At the outer end of each drone arm a motor pod is clamped under the tube. Please design the upper half of that clamp.

Datum: the rotor's axis where it crosses the tube's axis; x outward along the arm, z up.

- Tube: carbon, 30 mm outside, ending at x = -44.
- Lower half: a saddle from x = -80 to -44, with its top face at z = -1. M4 screws come up through it at x -71 and -53, y ±21, and reach z = 10.
- The two halves must not touch when clamped.
- A motor of 44 mm radius turns about the rotor's axis, so stay outside that radius.
- Rotor thrust: 147 N upward at x = 0.
- Rain, chemicals and daily washing.

Each craft has four, so 4,000 a year.

The thrust tries to tip the pod about the outer end of the saddle, so the cap's far end bears 147 x 44 / 35.5 = 182 N. Four M4 screws hold that easily. What matters more is an even grip on the carbon.

At 4,000 a year I die-cast it in A380, which gives the half bore, bosses and hollow crown in one shot. It is 35 mm long and ends 0.5 mm outside the motor's radius. Its lower face lies at z = 1, so a 2 mm gap remains and all the screw force goes into the tube.

Bosses 12 mm high stand out at each side. Their M4 threads go right through and engage 9 mm of screw. The crown rises to z = 44 and is cored from the motor's end, which leaves walls of about 2.5 to 4 mm round the core instead of a thick lump that would cast porous. Beside the tube, where the bosses join, the metal is still about 7 mm thick and may hold some pores; the 9 mm of thread, over twice the screw's diameter, has strength to spare for them. Outer faces have 1 to 1.5 degrees of draft and the core 1.2. Paint seals the casting except in its threads; there medium threadlocker keeps the wash from between the aluminium and the stainless screws. Above each screw's end 3 mm of bare thread is left as a cup open to the rain, so fill it with neutral-cure silicone once the screws are tight.

CAD program (build123d, mm):

```python
"""Pod cap."""

from build123d import *

TUBE_D = 30
POD_NECK = -44
POD_TAIL = -80
POD_WALL = 2.5
SADDLE_TOP = -1
SADDLE_SCREWS = [(x, y) for x in (-71, -53) for y in (-21, 21)]
CAP_HALF, CAP_TOP, CAP_BOSS_D, CAP_BOSS_TOP = 18.5, 44, 9, 13


def both_sides(half):
    """A symmetric outline from its right half."""
    return [*half, *[(-x, y) for x, y in half[::-1]]]


def outline(points, plane=Plane.XY, radius=0):
    with BuildSketch(plane) as sketch:
        with BuildLine():
            Polyline(*points, close=True)
        make_face()
        if radius:
            fillet(sketch.vertices(), radius)
    return sketch.sketch


CAP_FROM, CAP_TO, CAP_Z = POD_TAIL + 0.5, POD_NECK - 0.5, -SADDLE_TOP


def cap_pocket():
    """The hollow of the pod cap, open toward the motor."""
    with BuildSketch(Plane.YZ.offset(CAP_TO)) as mouth:
        add(outline(both_sides([(CAP_HALF - 3, 14), (CAP_HALF - 3.8, CAP_TOP - POD_WALL)])))
        Circle(TUBE_D / 2 + POD_WALL, mode=Mode.SUBTRACT)
        fillet(mouth.vertices(), 1.6)
    with BuildPart() as pocket:
        extrude(mouth.sketch, amount=CAP_FROM + POD_WALL + 1 - CAP_TO, taper=1.2)
    return pocket.part


def pod_cap_casting():
    with BuildPart() as cap:
        with BuildSketch(Plane.XY.offset(CAP_Z)):
            with Locations(((CAP_FROM + CAP_TO) / 2, 0)):
                RectangleRounded(CAP_TO - CAP_FROM, 2 * CAP_HALF, 3.5)
        extrude(amount=CAP_TOP - CAP_Z, taper=1)
        fillet(cap.edges().group_by(Axis.Z)[-1], 2)
        with BuildSketch(Plane.XY.offset(CAP_Z)):
            with Locations(*[(x, 0) for x in sorted({x for x, _ in SADDLE_SCREWS})]):
                SlotCenterToCenter(2 * SADDLE_SCREWS[1][1], CAP_BOSS_D, rotation=90)
        extrude(amount=CAP_BOSS_TOP - CAP_Z, taper=1.5)
        Cylinder(TUBE_D / 2, -4 * POD_TAIL, rotation=(0, 90, 0), mode=Mode.SUBTRACT)
        add(cap_pocket(), mode=Mode.SUBTRACT)
    return cap.part


with BuildPart() as cap:
    add(pod_cap_casting())
    with Locations(*SADDLE_SCREWS):
        Hole(4 / 2)

result = cap.part
```
